This piece joins a drone's 30 mm arm tube to the fixed half of its fold. Datum: tube axis and stop face; y up, z outboard.

The fixed half has an eye 13 wide, 14 over its bushes' flanges, and 10 across, its pivot at y −13, z 7, and two hooks reaching z 14.5, at x 5.2 to 13.3 each side, y 7.4 to 16.5. Its lead opening is 22 × 8, from y −8 to 0.

On the pivot sit two sleeves, 6.46 across, 7 to 15.7 from mid-plane. Their inner flanges, 9.4 × 1.5, have a flat 3.4 from the axis and mustn't turn. A 7 mm head and springs squeeze them. A 3 × 32 pin on a sprung 5.54 stem slides from y 10 to 5.2 at z 5.

The tube has a level 3.1 hole 21 from its end. The arm folds 100° down, where its underside, at y −18 and from z 19 outward, rests on the fixed half's heel, 16 wide. Thrust: 18.4 N m, closing. Yearly: 1,200.

Thrust closes the joint, so the stop face is a wide rim, 35 mm across and 32 mm high. The hooks set the depth: a 15 mm pocket clears them by 0.5 mm, and a 1.5 mm floor makes the knuckle 16.5 mm deep.

The lower edge needs care. Left square, it would swing 8.6 mm from the pivot, with only 7 mm of room. A 5 mm radius brings that down to 7 mm.

The fork is 14.4 mm wide for the eye. A ledge on each side, 3.45 mm beyond the pivot's axis, meets the sleeve's flat and stops it turning. Recesses 7.3 mm across take the head and springs.

Above, a boss guides the stem over 7.2 mm and the pin runs in 3.1 mm slots. The leads have a straight way below, with a bevelled upper edge.

The tube sits in a slit collar, 35 mm long, with one pinch screw and two rivets. I mill it all from 6061-T6, since so many faces here are fits.

The model, in build123d:

```python
"""Outer hinge. On the arm: socket and a knuckle with the fork, the cable way and the latch pocket.

Here z = 0 is the knuckle's back, where the tube ends; the stop face, the brief's z 0, lies at z = -16.5."""

from build123d import *

M3 = 3
M3_CLEAR = 3.2
LEAD_IN = 0.5
ARM_D = 30
SLIP = 0.05  # the tubes come ground, 0 to 0.05 under size
SOCKET_WALL = 2
OUTER_SOCKET_L = 35
LUG_W, LUG_L, LUG_REACH, LUG_ROOT, LUG_CORNER = 12, 7, 9.5, 2, 2.5  # the lug's length for each pinch screw
PINCH_REACH = 5.5  # tube's skin to the pinch screw
SLIT_W, SLIT_SAW, SLIT_BREAK, SLIT_STOP = 1.6, 40, 3, 5  # sawn slit
BLEND = 3  # at the root of each arm socket
FOOT_W, FOOT_H, FOOT_REACH, FOOT_ROOT = 18, 4, 31, 6.5  # the pad beneath that root, on which the folded arm rests
RIVET_HOLE = 3.1
RIVET_AT = 21
HINGE_W, HINGE_TOP, HINGE_CORNER = 35, 19, 1.5
PIVOT_DROP, PIVOT_OUT, EYE_R, EYE_W = 13, 7, 5, 13  # pivot under the tube's axis, and out from the stop face
KNUCKLE_T, KNUCKLE_FLOOR = 16.5, 1.5  # deep enough for the hooks' beaks
POCKET_W, POCKET_TOP, POCKET_CORNER, WEB_T = 28, 17, 2, 2
CABLE_W, CABLE_H, CABLE_CORNER, CABLE_MOUTH_CORNER, CABLE_BEVEL, BEVEL_R = 22, 8, 3.5, 5.5, 1, 3
FORK_GAP, FORK_DEPTH, FORK_PLAY = 14.4, 13.2, 0.1
PIVOT_RECESS_D, PIVOT_RECESS = 7.3, 2  # takes the pin's head on one side, washer and springs on the other
BUSH_SEAT = 6.5
BUSH_FLANGE_T = 0.5
SLEEVE_FLANGE_T = 1.5
SLEEVE_FLAT = 3.4
KEY_PLAY = 0.05
LATCH_Y, LATCH_OUT, LATCH_TRAVEL = 10, 5, 4.8  # the free pin, over the tube's axis and out from the stop face
LATCH_PIN_D = 3
LATCH_SLOT = 3.1
BOSS_W, BOSS_LOW = 9, 11.8  # guides the button over 7.2
BUTTON_HOLE = 5.6
BOX_W = 44
HINGE_FOOT = PIVOT_DROP + EYE_R
KNUCKLE_BACK = KNUCKLE_T - PIVOT_OUT
LATCH_BACK = KNUCKLE_T - LATCH_OUT
CABLE_LOW = EYE_R - PIVOT_DROP
WEB_Y = CABLE_LOW + CABLE_H
SLEEVE_IN = EYE_W / 2 + BUSH_FLANGE_T
KEY_GAP = 2 * (SLEEVE_IN + SLEEVE_FLANGE_T + FORK_PLAY)
KEY_DEPTH = PIVOT_OUT + SLEEVE_FLAT + KEY_PLAY
BASE = (Align.CENTER, Align.CENTER, Align.MIN)
HANGING = (Align.CENTER, Align.CENTER, Align.MAX)
SIDES = (1, -1)
ACROSS = Plane(origin=(0, 0, 0), x_dir=(0, 1, 0), z_dir=(1, 0, 0))  # side view: sketch x is Y, sketch y is Z


def tube_seat(tube, depth):
    """The bore for a tube, with its lead-in, from z = 0 up to the mouth."""
    r = (tube + SLIP) / 2
    with BuildPart() as seat:
        with BuildSketch(Plane.XZ):
            Polygon((0, 0), (r, 0), (r, depth - LEAD_IN), (r + LEAD_IN, depth), (0, depth), align=None)
        revolve(axis=Axis.Z)
    return seat.part


def socket_outline(tube):
    """A socket seen from its mouth: the barrel, and the lug beneath it."""
    with BuildSketch() as outline:
        Circle(tube / 2 + SOCKET_WALL)
        Rectangle(LUG_W, tube / 2 + LUG_REACH, align=(Align.CENTER, Align.MAX))
        fillet([v for v in outline.vertices() if abs(abs(v.X) - LUG_W / 2) < 0.01 and v.Y > -tube / 2 - SOCKET_WALL], LUG_ROOT)
    return outline.sketch


def slit_saw_centre(tube, length):
    """Where the saw stops, as (Y, Z)."""
    return -(tube / 2 - SLIT_BREAK + SLIT_SAW / 2), length / 2 + SLIT_STOP


def pinch_heights(length, screws):
    return [length - (k + 0.5) * LUG_L for k in range(screws)]


def slit_socket(tube, length, screws=1):
    """A slit collar with its pinch screws' holes, standing on z = 0. The screws' heads lie toward -X."""
    saw_y, saw_z = slit_saw_centre(tube, length)
    with BuildPart() as socket:
        Cylinder(tube / 2 + SOCKET_WALL, length, align=BASE)
        extrude(Plane.XY.offset(length) * socket_outline(tube), -screws * LUG_L)
        fillet(socket.edges().filter_by(Axis.X).group_by(Axis.Y)[0], LUG_CORNER)
        add(tube_seat(tube, length), mode=Mode.SUBTRACT)
        with BuildSketch(ACROSS):
            SlotCenterPoint((saw_y, length), (saw_y, saw_z), SLIT_SAW)
        extrude(amount=SLIT_W / 2, both=True, mode=Mode.SUBTRACT)
        with Locations([Pos(0, -tube / 2 - PINCH_REACH, z) * ACROSS.location for z in pinch_heights(length, screws)]):
            Cylinder(M3 / 2, LUG_W, align=BASE, mode=Mode.SUBTRACT)
            Cylinder(M3_CLEAR / 2, LUG_W, align=HANGING, mode=Mode.SUBTRACT)
    return socket.part


def foot_outline():
    with BuildSketch() as outline:
        Circle(ARM_D / 2 + SOCKET_WALL)
        Rectangle(FOOT_W, FOOT_REACH, align=(Align.CENTER, Align.MAX))
        fillet([v for v in outline.vertices() if -ARM_D / 2 < v.Y < -1], FOOT_ROOT)
        fillet(outline.vertices().group_by(Axis.Y)[0], LUG_ROOT)
    return outline.sketch


def socket_foot(face):
    """The blend round an arm socket's root and the pad beneath it, as far as the face that they stand on."""
    with BuildPart() as foot:
        Cylinder(2 * FOOT_REACH, 1, align=HANGING)
        extrude(foot_outline(), FOOT_H)
        fillet(foot.faces().filter_by(Plane.XY).sort_by(Axis.Z)[1].inner_wires()[0].edges(), BLEND)
        extrude(face, FOOT_H, dir=(0, 0, 1), mode=Mode.INTERSECT)
        Cylinder(ARM_D / 2 + SOCKET_WALL / 2, FOOT_H, align=BASE, mode=Mode.SUBTRACT)
    return foot.part


def cross_hole(d, z):
    with BuildPart() as hole:
        with Locations(Pos(0, 0, z) * ACROSS.location):
            Cylinder(d / 2, 2 * BOX_W)
    return hole.part


def hinge_outline():
    with BuildSketch() as outline:
        with Locations((0, (HINGE_TOP - HINGE_FOOT) / 2)):
            Rectangle(HINGE_W, HINGE_TOP + HINGE_FOOT)
        fillet(outline.vertices().group_by(Axis.Y)[-1], HINGE_CORNER)
    return outline.sketch


def cable_window():
    with BuildSketch() as window, Locations((0, CABLE_LOW)):
        RectangleRounded(CABLE_W, CABLE_H, CABLE_CORNER, align=(Align.CENTER, Align.MIN))
    return window.sketch


BEVEL_RUN = [(side * (CABLE_W / 2 - CABLE_CORNER), WEB_Y + CABLE_BEVEL - BEVEL_R) for side in SIDES]


def cable_bevel():
    """The bevel over the leads, down from a stop face at z = 0: closing, this one and its like on the fixed half push a stray lead back."""
    with BuildPart() as bevel:
        with BuildSketch(), Locations((0, BEVEL_RUN[0][1])):
            SlotCenterToCenter(2 * BEVEL_RUN[0][0], 2 * BEVEL_R)
        extrude(amount=-2 * CABLE_BEVEL, taper=45)
    return bevel.part


def latch_pocket():
    """Room for the hooks and the pin, round the boss that guides the button."""
    with BuildSketch() as pocket:
        with Locations((0, POCKET_TOP)):
            Rectangle(POCKET_W, POCKET_TOP - WEB_Y - WEB_T, align=(Align.CENTER, Align.MAX))
        with Locations((0, BOSS_LOW)):
            Rectangle(BOSS_W, HINGE_TOP, align=(Align.CENTER, Align.MIN), mode=Mode.SUBTRACT)
        fillet([v for v in pocket.vertices() if abs(v.Y - BOSS_LOW) > 0.01], POCKET_CORNER)
    return pocket.sketch


def cable_mouth():
    with BuildSketch() as mouth:
        with Locations((0, CABLE_LOW)):
            Rectangle(POCKET_W, CABLE_H, align=(Align.CENTER, Align.MIN))
        fillet(mouth.vertices().group_by(Axis.Y)[0], CABLE_MOUTH_CORNER)
        fillet(mouth.vertices().group_by(Axis.Y)[-1], POCKET_CORNER)
    return mouth.sketch


def latch_slot():
    with BuildSketch() as slot, Locations((LATCH_Y - LATCH_TRAVEL / 2, -LATCH_BACK)):
        SlotOverall(LATCH_TRAVEL + LATCH_PIN_D, LATCH_SLOT)
    return slot.sketch


TO_X = Rot(0, 90, 0)
FROM_X = Rot(0, -90, 0)


def both_sides(place, reach):
    return [place * turn * Pos(0, 0, reach) for turn in (TO_X, FROM_X)]


stop_face = Plane.XY.offset(-KNUCKLE_T)
with BuildPart() as hinge:
    extrude(hinge_outline(), -KNUCKLE_T)
    fillet(hinge.edges().filter_by(Axis.X).group_by(Axis.Z)[0].sort_by(Axis.Y)[0], EYE_R)
    for pocket in (latch_pocket(), cable_mouth()):
        extrude(stop_face * pocket, KNUCKLE_T - KNUCKLE_FLOOR, dir=(0, 0, 1), mode=Mode.SUBTRACT)
    extrude(cable_window(), -KNUCKLE_FLOOR, mode=Mode.SUBTRACT)
    with Locations(stop_face.location * Rot(0, 180, 0)):
        add(cable_bevel(), mode=Mode.SUBTRACT)
    with Locations((0, WEB_Y, -KNUCKLE_T)):  # room for the eye, and a ledge at each side that keys a sleeve
        for gap, depth in ((FORK_GAP, FORK_DEPTH), (KEY_GAP, KEY_DEPTH)):
            Box(gap, 2 * HINGE_FOOT, depth, align=(Align.CENTER, Align.MAX, Align.MIN), mode=Mode.SUBTRACT)
    with Locations(both_sides(Pos(0, -PIVOT_DROP, -KNUCKLE_BACK), HINGE_W / 2)):
        CounterBoreHole(BUSH_SEAT / 2, PIVOT_RECESS_D / 2, PIVOT_RECESS, HINGE_W / 2)
    extrude(ACROSS * latch_slot(), HINGE_W, both=True, mode=Mode.SUBTRACT)
    with Locations(Location((0, HINGE_TOP, -LATCH_BACK), (-90, 0, 0))):
        Hole(BUTTON_HOLE / 2, HINGE_TOP - LATCH_Y)
    add(socket_foot(hinge_outline()))
    add(slit_socket(ARM_D, OUTER_SOCKET_L))
    add(cross_hole(RIVET_HOLE, RIVET_AT), mode=Mode.SUBTRACT)

result = hinge.part
```
